- Holds the two connectors at a robot's wrist where cable and air hose pass to the gripper. Fitters unplug them at each gripper change.
- It is fixed to an upright pad, 30 mm wide and 90 high, with two M8 threads 50 mm apart, one above the other. Datum: the lower thread and the pad's face.
- Both connectors lie level, parallel to the pad's face and 55 mm in front of it. Their sealing faces look left, 131 mm left of the threads.
- The cable socket is 20 mm above the datum, the air union 80 mm below it.
- Each has an M20 × 1.5 stem, 16 mm long, with a nut 4 mm thick, and stands out 24 mm to the left.
- A snagged cable may pull forward with 200 N.
- Indoors, with splashes; 400 a year.

Both connectors face sideways from a pad that faces forward, so one square bend is enough. I laser-cut it from 4 mm S235, bend and tumble it, and zinc-plate it against splashes. The wall and nut take 8 mm of the 16 mm stem.

The foot runs 148 mm across the pad and is 110 mm high. A forward pull lifts the foot off the pad's edge, so the foot bends at its screws. 200 N at a connector's end acts 155 mm to their left: 31 N m on a section of 92 × 4 mm, which the two 9 mm holes leave, or about 126 MPa. At the air union, 105 mm below the screws' middle, it also twists the foot with 21 N m. That adds 43 MPa of shear and makes about 146 MPa together; S235 yields at 235 MPa, so the foot holds.

The leg stands 90 mm forward and is 205 mm high. It reaches 95 mm below the foot, as the air union sits lower than the pad. Only the part beside the foot is bent; the rest of the leg is flat and starts clear of the bend. The connectors have 20.4 mm holes, 100 mm apart, which leaves room for a hand and a spanner at each.

The model, in build123d:

```python
"""Hose bracket. x points left, y up and z forward from the pad's face; the lower thread is at x = -131, y = 150."""

from math import radians, tan
from typing import NamedTuple
from build123d import *

STOCK = 3
LEAD_IN = 1
PITCH = {3: 0.5, 4: 0.7, 5: 0.8, 6: 1, 8: 1.25, 10: 1.5, 12: 1.75, 16: 2, 20: 2.5, 24: 3}
TAP_DRILL = {3: 2.5, 4: 3.3, 5: 4.2, 6: 5, 8: 6.8, 10: 8.5, 12: 10.2, 16: 14, 20: 17.5, 24: 21}
CLEAR = {3: 3.4, 4: 4.5, 5: 5.5, 6: 6.6, 8: 9, 10: 11, 12: 13.5, 16: 17.5, 20: 22, 24: 26}
DRILL_POINT, JIG_POINT = 140, 118


class Cut(NamedTuple):
    """A machined feature at each of several places, whose z points out of the metal."""
    kind: str  # face, bore, chamfer, groove, undercut, spot, drill, ream, tap
    at: list
    d: float
    depth: float = 0
    inner: float = 0  # the hole that is there before
    through: bool = False
    fine: float = 0  # a thread's pitch, if it isn't coarse
    jig: bool = False  # a blind hole from the drill press
    line: float = 0  # the length over two opposite bores that are line-bored in one pass


def looking(x, y, z, way):
    """A place whose z points the given way."""
    return Plane((x, y, z), x_dir=(0, 1, 0) if way[0] else (1, 0, 0), z_dir=way).location


def side_plane(y):
    return Plane.XZ.offset(-y)


BEHIND = (-1, 0, 0)


def spun(*points):
    """The body that the section (r, z) sweeps about z."""
    with BuildPart() as body:
        with BuildSketch(Plane.XZ):
            with BuildLine():
                Polyline(*points, close=True)
            make_face()
        revolve(axis=Axis.Z)
    return body.part


def ring(inner, outer, z0, z1):
    return spun((inner, z0), (outer, z0), (outer, z1), (inner, z1))


def block(x0, x1, y0, y1, z0, z1):
    return Solid.make_box(x1 - x0, y1 - y0, z1 - z0, Plane((x0, y0, z0)))


def point_length(d, angle=DRILL_POINT):
    return d / 2 / tan(radians(angle / 2))


def ream_drill(d):
    return round(d - (0.2 if d <= 13 else 0.5), 1)


def tap_pitch(cut):
    return cut.fine or PITCH[cut.d]


def tap_drill(cut):
    return cut.d - cut.fine if cut.fine else TAP_DRILL[cut.d]


def tap_depths(cut):
    """How deep the tap and its drill go."""
    pitch = tap_pitch(cut)
    return (cut.depth + 2 * pitch, cut.depth + 1) if cut.through else (cut.depth, cut.depth + 3 * pitch)


def removed_by(cut):
    """The metal that a feature takes away."""
    r, low, over = cut.d / 2, -cut.depth, 2 * STOCK
    if cut.kind == "face":
        return ring(0, r, 0, cut.depth or over)
    if cut.kind == "groove":
        return ring(cut.inner / 2, r, low, 1)
    if cut.kind == "undercut":
        return ring(0, r, low, 0)
    if cut.kind == "chamfer":
        return spun((0, -2 * LEAD_IN), (r - LEAD_IN, -2 * LEAD_IN), (r + LEAD_IN, 0), (0, 0))
    if cut.kind == "spot":
        return ring(0, r, low - cut.through, over)
    if cut.kind == "bore":
        return spun((0, low - cut.through), (r, low - cut.through), (r, -LEAD_IN), (r + LEAD_IN, 0), (0, 0))
    if cut.kind == "tap":
        core, (tapped, drilled) = tap_drill(cut), tap_depths(cut)
        if cut.through:
            return ring(0, r, -tapped, 1)
        return spun((0, -drilled - point_length(core)), (core / 2, -drilled), (core / 2, low), (r, low), (r, 1), (0, 1))
    if cut.jig:
        core = ream_drill(cut.d) if cut.kind == "ream" else cut.d
        return spun(*dict.fromkeys([(0, low - point_length(core, JIG_POINT)), (core / 2, low), (r, low), (r, 1), (0, 1)]))
    if cut.kind == "ream" and not cut.through:
        core = ream_drill(cut.d)
        return spun((0, low - 1 - point_length(core)), (core / 2, low - 1), (core / 2, low), (r, low), (r, 1), (0, 1))
    return spun((0, low - cut.through - point_length(cut.d)), (r, low - cut.through), (r, 1), (0, 1))


def machine(cuts):
    """Takes the features out of the part that is being built."""
    tools = [place * tool for cut in cuts for tool in [removed_by(cut).solid()] for place in cut.at]
    if tools:
        add(tools, mode=Mode.SUBTRACT)


class Angle(NamedTuple):
    """A sheet with one square bend along y: the foot lies on z = 0 toward -x, the leg stands behind x = 0."""
    t: float
    foot: tuple  # length, y from, y to
    leg: tuple
    foot_holes: list  # diameter, distance from the corner, y
    leg_holes: list


BRACKET_SCREWS = (150, 200)
BRACKET_Y, BRACKET_SOCKET, BRACKET_AIR = 30, 170, 70
HOSE_BRACKET = Angle(4, (BRACKET_Y + 118, 115, 225), (90, 20, 225), [(CLEAR[8], BRACKET_Y + 101, z) for z in BRACKET_SCREWS], [(20.4, 55, BRACKET_SOCKET), (20.4, 55, BRACKET_AIR)])
sheet = HOSE_BRACKET

t, (foot, y0, y1), (leg, v0, v1) = sheet[:3]
with BuildPart() as part:
    with BuildSketch(side_plane(y1)) as section:
        Polygon((-foot, 0), (0, 0), (0, leg), (-t, leg), (-t, t), (-foot, t), align=None)
        fillet(section.vertices().sort_by_distance((-t, t))[0], t)
        fillet(section.vertices().sort_by_distance((0, 0))[0], 2 * t)
    extrude(amount=y1 - y0)
    add(block(-t, 0, v0, v1, 5 * t, leg))
    machine([Cut("drill", [Pos(-s, y, t)], d, t, through=True) for d, s, y in sheet.foot_holes])
    machine([Cut("drill", [looking(-t, y, s, BEHIND)], d, t, through=True) for d, s, y in sheet.leg_holes])

result = part.part
```
